Under a robot's work table, this piece reaches out from a central steel column to a long rail that carries one side of the table top. The gap to bridge is 207 mm, from the column's flat side, 180 mm wide, to the side of the rail, which is 50 mm wide and 80 mm high, with corners rounded to 9 mm. With the column's top end as datum, the rail reaches from 12 mm above to 68 mm below, and a plate lies on the column and overhangs this piece by 60 mm, so nothing may rise above the datum. Fixtures on a table corner can press on the rail's line with 700 N, 787 mm along it from this piece's middle. All joints are steel to steel, indoors. Yearly need: 240.

Bending is the small load here: 700 N x 232 mm, out to the rail's middle, = 162 Nm. The load far along the rail twists the piece with 700 x 0.787 = 551 Nm, so I want a closed section. A box of S235, 80 mm wide, 60 mm high and 6 mm thick, sees about 11.5 MPa of shear and turns by 0.95 mrad, or 0.75 mm at the load. An open channel of the same wall would be about a hundred times softer in twist.

The 60 mm height leaves 12 mm of the rail's side above it and 8 mm below for the welds. The rail's rounded corners take most of that: 3 mm is flat above, and the lower weld fills the start of the rounding. Its top is level with the column's end, so the overhanging plate lies on it; the weld along that edge must be ground flush before the plate goes on. Between square edges that would grind most of the weld away, so the piece's top edge at the column must first get a 4 mm bevel at 45 degrees, which isn't drawn yet. Otherwise the piece is a plain square cut at 207 mm from stock tube, without holes, welded at both ends and powder coated with the frame.

The part in CadQuery (millimetres):

```python
"""Beam. It lies along X with its middle at the origin, so the column's top end is at z = 30."""

import cadquery as cq

COLUMN = 180
BEARER = (50, 80)
BEARER_X = 322
BEAM, BEARER_WALL, BEARER_R = (80, 60), 6, 9
BEAM_L = BEARER_X - (BEARER[0] + COLUMN) / 2
size = BEAM
wall = BEARER_WALL
r = BEARER_R
length = BEAM_L

profile = (
    cq.Sketch()
    .rect(*size)
    .vertices()
    .fillet(r)
    .reset()
)
bore = (
    cq.Sketch()
    .rect(size[0] - 2 * wall, size[1] - 2 * wall)
    .vertices()
    .fillet(r - wall)
    .reset()
)

tube = (
    cq.Workplane("YZ")
    .placeSketch(profile)
    .extrude(length / 2, both=True)
    .cut(cq.Workplane("YZ").placeSketch(bore).extrude(length / 2, both=True))
)

result = tube
```
